This is the lower floor of a wooden delta 3D printer. It ties three upright planks together and carries the heated bed. Sizes count from its centre and upper face.

- Planks: three at 120 degrees, 108 mm wide, inner faces 247 mm from the centre.
- At each plank a block above is screwed to a cleat below, right through the deck. The 4 mm screws stand 226 mm out and 35 mm each side of the plank's centreline.
- Bed: 214 mm square, its heater 2 mm above the deck on insulation, at up to 110 °C. One side faces midway between two planks.
- A thermal fuse, 12 × 10 × 4 mm, hangs under the heater, 86 mm out toward that side. Its leads run outward past the bed's edge.
- A sensor lead drops through at the centre.
- Heated room with changing humidity; 20 a year.

The deck must hold three planks at the right distance and angle, so its outline does the locating: a hexagon with three 108 mm sides that butt on the planks, and straight edges between them. I use 15 mm plywood, which moves little with damp in either direction. One router program cuts outline, holes and groove in the same holding, so they agree with each other.

The six screw holes are 4.2 mm, so the screws turn freely and pull block, deck and cleat together. An 8 mm hole at the centre passes the sensor lead.

The fuse is 4 mm thick and the heater is only 2 mm up, so the fuse reaches 2 mm below the deck's face. A groove 3 mm deep and 16 mm wide gives it 1 mm underneath and 3 mm at each side, and leaves 12 mm of wood. It runs from 76 to 122 mm out, so the leads come up beyond the bed's edge at 107 mm.

The part in CadQuery (millimetres):

```python
"""Lower deck."""

import cadquery as cq

TOWER_ANGLES = (120, 240, 0)  # A front left, B front right, C rear
PLANK_RADIUS = 247
PLANK_W = 108
DECK_T = 15
BLOCK_SCREW_X, FOOT_SCREW_Y = 35, -21
BED_TURN = 30
FUSE_WAY_X, FUSE_WAY_W, FUSE_WAY_D = (76, 122), 16, 3  # its groove in the deck
TOWERS = [
    cq.Location((0, 0, 0), (0, 0, 1), angle) * cq.Location((0, PLANK_RADIUS, 0))
    for angle in TOWER_ANGLES
]
SIDES = (-1, 1)


def spot(place, x=0, y=0):
    """A point of a place, in the coordinates that the place stands in."""
    return tuple(round(v, 3) for v in (place * cq.Location((x, y, 0))).toTuple()[0][:2])


DECK_OUTLINE = [spot(t, s * PLANK_W / 2) for t in TOWERS for s in (1, -1)]
BLOCK_SCREWS = [spot(t, s * BLOCK_SCREW_X, FOOT_SCREW_Y) for t in TOWERS for s in SIDES]


def deck():
    return cq.Workplane("XY").polyline(DECK_OUTLINE).close().extrude(-DECK_T)


first, last = FUSE_WAY_X
result = (
    deck()
    .pushPoints(BLOCK_SCREWS)
    .hole(4.2)
    .pushPoints([(0, 0)])
    .hole(8)  # the bed thermistor's lead
)

fuse_way = (
    cq.Workplane("XY")
    .transformed(rotate=(0, 0, BED_TURN))
    .center((first + last) / 2, 0)
    .slot2D(last - first, FUSE_WAY_W)
    .extrude(-FUSE_WAY_D)
)
result = result.cut(fuse_way)
```
